An air hammer is switched by a loose steel disc, 18.6 mm across and 0.91 mm thick, that flips between two seats. Design the front seat, which also houses the disc and lets it lift about 0.8 mm.

Datum: the joint face with the rear block, which closes the disc's space. The barrel's end face lies 6.5 mm in front, with a 19 mm bore. On a 13.5 mm radius, angles from the top, anticlockwise seen from behind, the barrel has a 4.5 mm return channel at 270° and spring-pin dowels of 3 mm at 22° and 2 mm at 158°; all three go on into the rear block.

Supply air, 6.2 bar, surrounds the blocks in a 38 mm bore. With the disc to the rear, it must reach the barrel through a feed whose pressure drop can flip the disc from rest. About 7.5 kN clamps the stack, without gaskets. 10,000 a year.

The disc hammers its seat and the joints seal metal to metal, so the block is 16MnCr5, case-hardened with ground faces. It is a plain round of 35 mm, 6.5 mm thick, which leaves a 1.5 mm ring of air round it.

A recess of 19 mm, 1.7 mm deep, houses the disc and gives 1.7 − 0.91 = 0.79 mm of lift. In its floor a ring groove surrounds the 7 mm centre hole, and the land between them is the seat.

Two 2.5 mm jets, drilled inwards from the rim, feed the groove from below the recess. Their 9.8 mm² is about a quarter of the centre hole's 38.5 mm², so the pressure drops in the feed and not in the hole.

The return hole is 4.5 mm, with 1.75 mm of wall on both sides. The dowel holes are 0.7 mm over the pins' size, because a spring pin's free end stands open.

The model, in CadQuery:

```python
"""Front valve block. The cage holds the disc. Two jets feed the ring groove from below the cage, so the disc shuts them off from its other side."""

from math import cos, radians, sin, tan
import cadquery as cq

BREAK = 0.3
WALL_X = 96
WAIST_D = 35
BARREL_END = 83
CHANNEL_R = 13.5
DOWEL_SIZES = {"Thick dowel": (3, 22), "Thin dowel": (2, 158)}  # as (d, angle); unlike, so that the blocks fit one way only
BLOCK_T = (WALL_X - BARREL_END) / 2
BLOCK_HOLE = 7
RETURN_D = 4.5
RING_D = 13
SLOT_W = 3.175
JET_D = 2.5
JET_DEPTH = 4
FRONT_RING = 2.5
CAGE_D = 19
CAGE_DEPTH = 1.7
DOWEL_PLAY = 0.7


def polar(r, angle):
    return r * cos(radians(angle)), r * sin(radians(angle))


DOWELS = [(d, polar(CHANNEL_R, angle)) for d, angle in DOWEL_SIZES.values()]
CHANNEL = (0, -CHANNEL_R)


def drill(at, d, depth):
    """A flat-floored hole from the joint face, to be cut; at is (y, z)."""
    return cq.Workplane("YZ").moveTo(*at).circle(d / 2).extrude(-depth)


def valve_block(ring_depth):
    """X = 0 is the joint face. A ring groove surrounds the seat, and the return hole lies in line with the barrel's channel."""
    ring = (
        cq.Workplane("YZ")
        .circle((RING_D + SLOT_W) / 2)
        .circle((RING_D - SLOT_W) / 2)
        .extrude(-ring_depth)
    )
    return (
        cq.Workplane("YZ")
        .circle(WAIST_D / 2)
        .extrude(-BLOCK_T)
        .edges("<X or >X")
        .chamfer(BREAK)
        .cut(drill((0, 0), BLOCK_HOLE, BLOCK_T))
        .cut(ring)
        .cut(drill(CHANNEL, RETURN_D, BLOCK_T))
    )


block = valve_block(CAGE_DEPTH + FRONT_RING).cut(drill((0, 0), CAGE_D, CAGE_DEPTH))

jet_point = JET_D / 2 / tan(radians(118 / 2))
jet = (
    cq.Workplane("XY", origin=(-JET_DEPTH, 0, 0))
    .polyline([
        (0, WAIST_D / 2),
        (JET_D / 2, WAIST_D / 2),
        (JET_D / 2, RING_D / 2),
        (0, RING_D / 2 - jet_point),
    ])
    .close()
    .revolve(360, (0, 0, 0), (0, 1, 0))
)
block = block.cut(jet).cut(jet.mirror("XZ"))

for d, spot in DOWELS:
    block = block.cut(drill(spot, d + DOWEL_PLAY, BLOCK_T))

result = block
```
